In the middle of a quadcopter's frame, two plates clamp four arms cut from 6 mm 7075 sheet. Between the front and rear pairs of arm roots a space is left, and this piece fills it, so that an arm pushed inward in a crash bears on the one opposite. Measured from the frame's centre, each root ends in a flat face from (±13, 0) to (±10.8, ±3.6) mm. A battery strap rises through the lower plate from 4.1 mm either side of the middle, and must not chafe. Flight puts almost no load on the piece. It should be as light as possible. The maker needs 1,500 a year.

The piece must be exactly as thick as the arms, or the plates would clamp one and not the other. I therefore cut it from the arms' own 6 mm 7075 sheet, so that both share the sheet's thickness.

Its outline is a hexagon with a blunt point at each end. The flanks run parallel to the roots' faces with about 0.1 mm of play, enough to drop it in by hand, and close up at once in a crash. It is 7.2 mm wide, which leaves 0.5 mm to the strap on each side. The points are rounded to 1.5 mm.

The push runs along the two sides, so the middle can go: a slot of 14 x 3 mm leaves 2.1 mm of metal beside it. The plates trap the key, and it needs no hole for a screw.

The model, in build123d:

```python
"""Root key."""

from build123d import *

ARM_T = 6
KEY_EDGE = [(12.9, 0, 1.5), (10.7, 3.6, 1)]
KEY_SLOT = (14, 3)


def both_sides(half):
    """Corners from one end of the x axis to the other, and back on the other side."""
    return half + [(x, -y, r) for x, y, r in reversed(half) if y]


def all_round(quarter):
    return both_sides(quarter + [(-x, y, r) for x, y, r in reversed(quarter) if x])


def outline(corners, plane=Plane.XY):
    """A polygon of corners (x, y, radius)."""
    with BuildSketch(plane, mode=Mode.PRIVATE) as sketch:
        turn = sum(a[0] * b[1] - a[1] * b[0] for a, b in zip(corners, corners[1:] + corners[:1]))
        Polygon(*[(x, y) for x, y, _ in (corners if turn > 0 else corners[::-1])], align=None)
        for x, y, r in corners:
            if r:
                fillet(sketch.vertices().sort_by_distance((x, y, 0))[0], r)
    return sketch.sketch


with BuildPart() as key:
    extrude(outline(all_round(KEY_EDGE)), ARM_T)
    with BuildSketch():
        SlotOverall(*KEY_SLOT)
    extrude(amount=ARM_T, mode=Mode.SUBTRACT)

result = key.part
```
